Under the deck of a delivery robot lie its boards, fuse and plugs. This cover closes the way to them. It comes off for service only.

All x and y from the robot's centre datum:
- Recess, 2 mm deep: corners at x −187, y ±199; x 221, y ±199; x 221, y ±126; x 155, y ±35, with radii of 43, 40, 24 and 20.
- M3 threaded seats: (−180.5, 0), (148.5, 0), (−180.5, ±145), (−80, ±192.5), (75, ±192.5), (214.5, ±155).
- A foam seal presses from below. Its outer edge lies 13 inside the recess outline.
- A loose 2 mm sheet lies flat on top. It has a finger notch 24 wide at y 40, which reaches x −180.

Someone cleaning may lean on the middle with 100 N. The opening below is about 360 mm across, and leads lie 4.5 mm under the cover. 3,000 a year.

Stiffness decides the material. A 2 mm aluminium plate, simply supported over 360 mm, sags about 2.9 mm under 100 N and stays off the leads. ABS of the same thickness would sag some thirty times as much.

Two millimetres also fill the recess, so the loose sheet lies flat. The blank is flat and laser cut, 0.6 inside the recess all round. Ten countersunk holes take M3 heads flush with the top, as anything proud would lift the sheet.

At the rear, under the sheet's finger notch, the plate is cut back to x −175. That is 5 mm further than the notch, so a fingertip gets under the sheet's edge. The cut ends 1 mm short of the foam seal, which stays covered all round.

The model, in CadQuery:

```python
"""Hatch."""

import cadquery as cq

SEAM = 0.6
SIDES = (1, -1)  # left, right
HATCH = [(-187, 199, 43), (221, 199, 40), (221, 126, 24), (155, 35, 20)]  # under the inlay: the way to boards, fuse and plugs
HATCH_T = 2
HATCH_SEAT = 12
HATCH_SCREWS = [(-180.5, 0), (148.5, 0), *((x, side * y) for x, y in ((-180.5, 145), (-80, 192.5), (75, 192.5), (214.5, 155)) for side in SIDES)]
NOTCH_Y = 40
NOTCH_W = 24
SUNK_D, SUNK_HOLE = 6.72, 3.6  # head of ISO 10642 M3; ISO 273 coarse


def both(half):
    """A whole outline from its left half."""
    return [*half, *((x, -y, *rest) for x, y, *rest in reversed(half))]


def rounded_polygon(corners):
    """A wire through corners (x, y, radius)."""
    outline = cq.Wire.makePolygon([cq.Vector(x, y, 0) for x, y, _ in corners], close=True)
    for x, y, radius in corners:
        corner = min(outline.Vertices(), key=lambda v: (v.Center() - cq.Vector(x, y, 0)).Length)
        outline = outline.fillet2D(radius, [corner])
    return outline


notch = (
    cq.Workplane("XY")
    .box(2 * HATCH_SEAT, NOTCH_W, HATCH_T, centered=(True, True, False))
    .edges("|Z")
    .fillet(6)
    .translate((HATCH[0][0], NOTCH_Y, 0))
)

hatch = (
    cq.Workplane("XY")
    .add(rounded_polygon(both(HATCH)))
    .toPending()
    .offset2D(-SEAM)
    .extrude(HATCH_T)
    .cut(notch)
    .faces(">Z")
    .workplane(origin=(0, 0, HATCH_T))
    .pushPoints(HATCH_SCREWS)
    .cskHole(SUNK_HOLE, SUNK_D, 90)
)

result = hatch
```
